Please design the rear end of a servo motor. It holds the floating bearing, a brake on its inside and an encoder on its outside. The datum is the joint with the housing; plus is into the motor.

- Housing: 124 mm across with notched corners, bore 116 H7, M5 threads at (±35, ±55).
- Bearing 25 x 52 x 15, from -9 to +6, with a wave washer in 2 mm behind it, pushing 150 N.
- Brake: back face at +8.2, bore 56, three M5 threads on a 67 circle at 90°, 210° and 330°, and a 3 mm pin 4 long at 270°. It holds 16 N m.
- Shaft: 20 mm where it leaves.
- Encoder feet at -15: three M3 on a 63 circle at 30°, 150° and 270°.
- Encoder cap: 80 mm bore, four M4 at (±40, ±28).

The gear puts up to 495 N across the bearing. Keep brake dust from the encoder. We build 5,000 a year.

Five neighbours meet on one axis here, so I cast the shape in A380 and turn the seats. The housing spigot, bearing bore and brake pilot are all cut from the inner side, which keeps them true to each other. The cap's pilot is cut from the other side.

The plate is 6 mm thick in the housing's outline. A notched boss 90 mm square takes it back to -15; less the 2 mm recess inside the spigot, that leaves 13 mm where the encoder and cap need thread. Pockets between six 3.5 mm ribs keep that boss from being a solid lump.

The bearing boss has a 4 mm wall and runs forward to a 2 mm pilot for the brake. Three lugs carry the brake's screws: 16 N m at 33.5 mm radius is 480 N, shared by three M5. A fourth lug takes the pin.

Behind the bearing a 4 mm floor backs the wave washer. Its 21 mm hole leaves 0.5 mm round the shaft, a simple barrier to dust. An O-ring groove seals the spigot.

The part in CadQuery (millimetres):

```python
"""Rear shield."""

import math
import cadquery as cq

STOCK = 0.5  # machining stock on the die castings
DRAFT, CORE_DRAFT, ROOT_R = 1.5, 3, 0.6
EDGE = 0.5  # lead-in chamfer
CLEAR = {3: 3.4, 4: 4.5, 5: 5.5, 6: 6.6, 8: 9}
PITCH = {3: 0.5, 4: 0.7, 5: 0.8, 6: 1, 8: 1.25}
ORING_DEPTH = 1.15
ORING_WIDTH = 2.2
FRAME = 124
FRAME_FLAT = 80
NOTCH = 42
NOTCH_R = 8
BORE = 116
TIE_X = 35
TIE_Y = 55
SPIGOT_D, SPIGOT_BORE, SPIGOT_L, SPIGOT_GROOVE = BORE - 0.03, 108, 7, 2.4
RIB = 3.5
SCREW_BOSS_D = 10
REAR_FLANGE_T, REAR_T, REAR_CORNER_R = 6, 15, 2
BOSS, BOSS_FLAT, BOSS_NOTCH, BOSS_NOTCH_R = 90, 66, 36, 3
REAR_BEARING = (25, 52, 15)  # 6205
REAR_FLOOR = 4
REAR_BOSS_D = 60
REAR_RECESS = 2
REAR_HOLE = 21
BRAKE_SEAT = 8.2
BRAKE_PILOT_H = 2
BRAKE_PIN_HOLE = (3.4, 6)
BRAKE_CIRCLE, ENCODER_CIRCLE, ENCODER_THREAD = 67, 63, 8.5
CAP_PILOT_D, CAP_PILOT_BORE, CAP_PILOT_H = 80, 76, 3
CAP_SCREW_X, CAP_SCREW_Y, CAP_THREAD = 40, 28, 8
BRAKE_BORE = 56


def polar(radius, angle):
    return radius * math.cos(math.radians(angle)), radius * math.sin(math.radians(angle))


def circle_of(diameter, count, start=0):
    return [polar(diameter / 2, start + 360 * k / count) for k in range(count)]


def corners_of(x, y):
    return [(x, y), (-x, y), (-x, -y), (x, -y)]


def lean(height, angle):
    return height * math.tan(math.radians(angle))


def outline(points):
    """A closed wire from corners (u, v) or (u, v, radius)."""
    wire = cq.Wire.makePolygon([cq.Vector(*p[:2]) for p in points], close=True)
    for radius in {p[2] for p in points if len(p) > 2}:
        round_ones = [cq.Vector(*p[:2]) for p in points if p[2:] == (radius,)]
        wire = wire.fillet2D(radius, [v for v in wire.Vertices() if any((v.Center() - p).Length < 1e-6 for p in round_ones)])
    return wire


def turned(points):
    """A solid from the corners (radius, z) of its half section, revolved about z."""
    return cq.Workplane("XZ").placeSketch(cq.Sketch().face(outline(points))).revolve(360, (0, 0), (0, 1))


def drafted(wire, z, depth, draft):
    """A solid that goes down from a wire placed at z, and narrows by the draft."""
    end = wire.offset2D(-lean(depth, draft), "intersection")[0]
    return cq.Workplane(obj=cq.Solid.makeLoft([wire.translate((0, 0, z)), end.translate((0, 0, z - depth))]))


def quartered(quarter):
    """A whole outline from its corners in the first quadrant."""
    half = quarter + [(-x, y, *r) for x, y, *r in reversed(quarter)]
    return half + [(-x, -y, *r) for x, y, *r in half]


def edges_at(part, z):
    return part.edges().filter(lambda e: abs(e.positionAt(0.5).z - z) < 0.01)


def off_axis(edge):
    return math.hypot(edge.positionAt(0.5).x, edge.positionAt(0.5).y)


def drilled_depth(size, thread):
    return thread + 3 * PITCH[size]


def tapped(size, thread):
    """Half section of a blind tapped hole that goes down from z = 0: thread, tap drill, point."""
    core, deep = (size - PITCH[size]) / 2, drilled_depth(size, thread)
    return [(0, 0), (size / 2, 0), (size / 2, -thread), (core, -thread), (core, -deep), (0, -deep - lean(core, 20))]


def tapped_hole(size, thread):
    return turned(tapped(size, thread))


TIES = corners_of(TIE_X, TIE_Y)
CAP_SCREWS = corners_of(CAP_SCREW_X, CAP_SCREW_Y)
BRAKE_SCREWS = circle_of(BRAKE_CIRCLE, 3, 90)
BRAKE_PIN_PLACE = polar(BRAKE_CIRCLE / 2, 270)
ENCODER_SCREWS = circle_of(ENCODER_CIRCLE, 3, 30)


def spigot(joint, way):
    """Corners of a shield's spigot with its O-ring groove, from the joint face to its end."""
    r, groove = SPIGOT_D / 2, BORE / 2 - ORING_DEPTH
    steps = [(r, 0), (r, SPIGOT_GROOVE), (groove, SPIGOT_GROOVE), (groove, SPIGOT_GROOVE + ORING_WIDTH), (r, SPIGOT_GROOVE + ORING_WIDTH),
             (r, SPIGOT_L - EDGE), (r - EDGE, SPIGOT_L)]
    return [(radius, joint + way * z) for radius, z in steps]


def cast_rim(inner, outer, foot, end, inner_root=True):
    """Corners of a rim that stands on a face, with draft and rounded roots."""
    way = math.copysign(1, end - foot)
    a, b = inner / 2 - (0.3 if inner_root else 0.5), outer / 2 + 0.3
    inside = [(a - 1, foot - way), (a - 1, foot), (a, foot, ROOT_R)] if inner_root else [(a, foot - way), (a, foot)]
    return [*inside, (inner / 2, end), (outer / 2, end), (b, foot, ROOT_R), (b + 1, foot), (b + 1, foot - way)]


def core_pin(diameter, depth):
    """The tapered lead of a hole, down from z = 0."""
    return turned([(0, 0), (diameter / 2, 0), (diameter / 2 - lean(depth, CORE_DRAFT / 2), -depth), (0, -depth)])


BOSS_CORNERS = quartered([(BOSS / 2, BOSS_FLAT / 2, REAR_CORNER_R), (BOSS_NOTCH, BOSS_NOTCH, BOSS_NOTCH_R), (BOSS_FLAT / 2, BOSS / 2, REAR_CORNER_R)])
REAR_CORNERS = quartered([(FRAME / 2, FRAME_FLAT / 2, REAR_CORNER_R), (NOTCH, NOTCH, NOTCH_R), (FRAME_FLAT / 2, FRAME / 2, REAR_CORNER_R)])
REAR_POCKET = quartered([(BOSS / 2 - RIB, CAP_SCREW_Y - 3 * RIB), (BOSS_FLAT / 2 - RIB, BOSS / 2 - RIB)])
REAR_BOSS_END = BRAKE_SEAT + BRAKE_PILOT_H
BRAKE_PILOT = [(BRAKE_BORE / 2 - EDGE, REAR_BOSS_END), (BRAKE_BORE / 2 - 0.02, REAR_BOSS_END - EDGE), (BRAKE_BORE / 2 - 0.02, BRAKE_SEAT)]
REAR_BORES = [  # the last is a gap seal round the shaft
    (REAR_BEARING[1] / 2 + EDGE, REAR_BOSS_END), (REAR_BEARING[1] / 2, REAR_BOSS_END - EDGE), (REAR_BEARING[1] / 2, REAR_FLOOR - REAR_T),
    (REAR_HOLE / 2, REAR_FLOOR - REAR_T), (REAR_HOLE / 2, -REAR_T - 1)]
REAR_PILOT = [(CAP_PILOT_D / 2 - EDGE, -REAR_T - CAP_PILOT_H), (CAP_PILOT_D / 2 - 0.02, -REAR_T - CAP_PILOT_H + EDGE),
              (CAP_PILOT_D / 2 - 0.02, -REAR_T)]


def rear_shield_casting():
    back, floor = -REAR_T - STOCK, REAR_FLOOR + STOCK - REAR_T
    part = drafted(outline(REAR_CORNERS), STOCK, REAR_FLANGE_T + STOCK, DRAFT)
    part = part.union(drafted(outline(BOSS_CORNERS), -REAR_FLANGE_T, -REAR_FLANGE_T - back, DRAFT))
    part = (
        edges_at(part, -REAR_FLANGE_T)
        .filter(lambda e: max(map(abs, e.positionAt(0.5).toTuple()[:2])) < BOSS / 2 + 0.1 and off_axis(e) < BORE / 2)
        .fillet(0.8)
    )
    # pilot for the cap, spigot for the housing
    end = back - CAP_PILOT_H
    part = part.union(turned(cast_rim(CAP_PILOT_BORE - 2 * STOCK, CAP_PILOT_D + 2 * STOCK, back, end)))
    end = SPIGOT_L + STOCK
    part = part.union(turned(cast_rim(SPIGOT_BORE, BORE + 2 * STOCK, STOCK, end, inner_root=False)))
    part = part.cut(turned([(0, STOCK), (SPIGOT_BORE / 2 - 0.5, STOCK), (SPIGOT_BORE / 2 - 0.7, -REAR_RECESS, 1), (0, -REAR_RECESS)]))
    # bearing boss with lugs for the brake's screws and pin, and the brake's pilot
    boss = (
        cq.Sketch()
        .circle(REAR_BOSS_D / 2)
        .push(BRAKE_SCREWS)
        .circle(SCREW_BOSS_D / 2 + 0.5)
        .reset()
        .push([BRAKE_PIN_PLACE])
        .circle(RIB + 0.5)
        .reset()
        .clean()
        .vertices()
        .fillet(2)
        .reset()
    )
    part = part.union(
        cq.Workplane(origin=(0, 0, -REAR_RECESS)).placeSketch(boss).extrude(BRAKE_SEAT + STOCK + REAR_RECESS, taper=DRAFT)
    )
    part = part.union(
        cq.Workplane(origin=(0, 0, BRAKE_SEAT + STOCK)).circle(BRAKE_BORE / 2 + STOCK).extrude(BRAKE_PILOT_H, taper=2 * CORE_DRAFT)
    )
    # pockets between six ribs
    pockets = (
        cq.Sketch()
        .face(outline(REAR_POCKET))
        .circle(REAR_BOSS_D / 2 + 0.2, mode="s")
        .parray(BOSS / 2, 30, 360, 6)
        .rect(BOSS, RIB, mode="s")
        .reset()
        .push(BRAKE_SCREWS)
        .circle(SCREW_BOSS_D / 2 + 0.7, mode="s")
        .reset()
        .push(circle_of(BRAKE_CIRCLE, 3, 30))  # for the encoder's screws, and under the pin's lug
        .circle(RIB + 0.7, mode="s")
        .reset()
        .clean()
        .vertices()
        .fillet(1.5)
        .reset()
    )
    for face in pockets:
        part = part.cut(drafted(face.outerWire(), -REAR_RECESS, -REAR_RECESS - floor, CORE_DRAFT))
    part = edges_at(part, floor).fillet(0.8)
    for x, y in BRAKE_SCREWS:
        part = part.cut(core_pin(CLEAR[5] - STOCK / 2, BRAKE_SEAT + STOCK - floor).translate((x, y, BRAKE_SEAT + STOCK)))
    part = part.cut(core_pin(*BRAKE_PIN_HOLE).translate((*BRAKE_PIN_PLACE, BRAKE_SEAT + STOCK)))
    mouth, hole, top = REAR_BEARING[1] / 2 - 0.3, REAR_HOLE / 2 - 0.3, REAR_BOSS_END + STOCK
    core = [(0, top), (mouth, top), (mouth - lean(top - floor, 2.2), floor, 0.8), (hole, floor), (hole - 0.35, back), (0, back)]
    return part.cut(turned(core))


part = rear_shield_casting()
far, inner, low = FRAME, SPIGOT_BORE / 2 - 2, -REAR_T - CAP_PILOT_H
turned_off = [(far, 0), *spigot(0, 1), (inner, SPIGOT_L), (inner, BRAKE_SEAT), *reversed(BRAKE_PILOT), *REAR_BORES, (0, -REAR_T - 1),
              (0, REAR_T), (far, REAR_T)]
part = part.cut(turned(turned_off))
turned_off = [(0, -REAR_T), (CAP_PILOT_BORE / 2, -REAR_T), (CAP_PILOT_BORE / 2, low), *REAR_PILOT, (far, -REAR_T), (far, 2 * low),
              (0, 2 * low)]
part = part.cut(turned(turned_off))
part = part.cut(cq.Workplane().pushPoints(TIES + BRAKE_SCREWS).circle(CLEAR[5] / 2).extrude(2 * REAR_T, both=True))
cap_hole = tapped_hole(4, CAP_THREAD).rotate((0, 0, 0), (1, 0, 0), 180)
for x, y in CAP_SCREWS:
    part = part.cut(cap_hole.translate((x, y, -REAR_T)))
encoder_hole = tapped_hole(3, ENCODER_THREAD).rotate((0, 0, 0), (1, 0, 0), 180)
for x, y in ENCODER_SCREWS:
    part = part.cut(encoder_hole.translate((x, y, -REAR_T)))

result = part
```
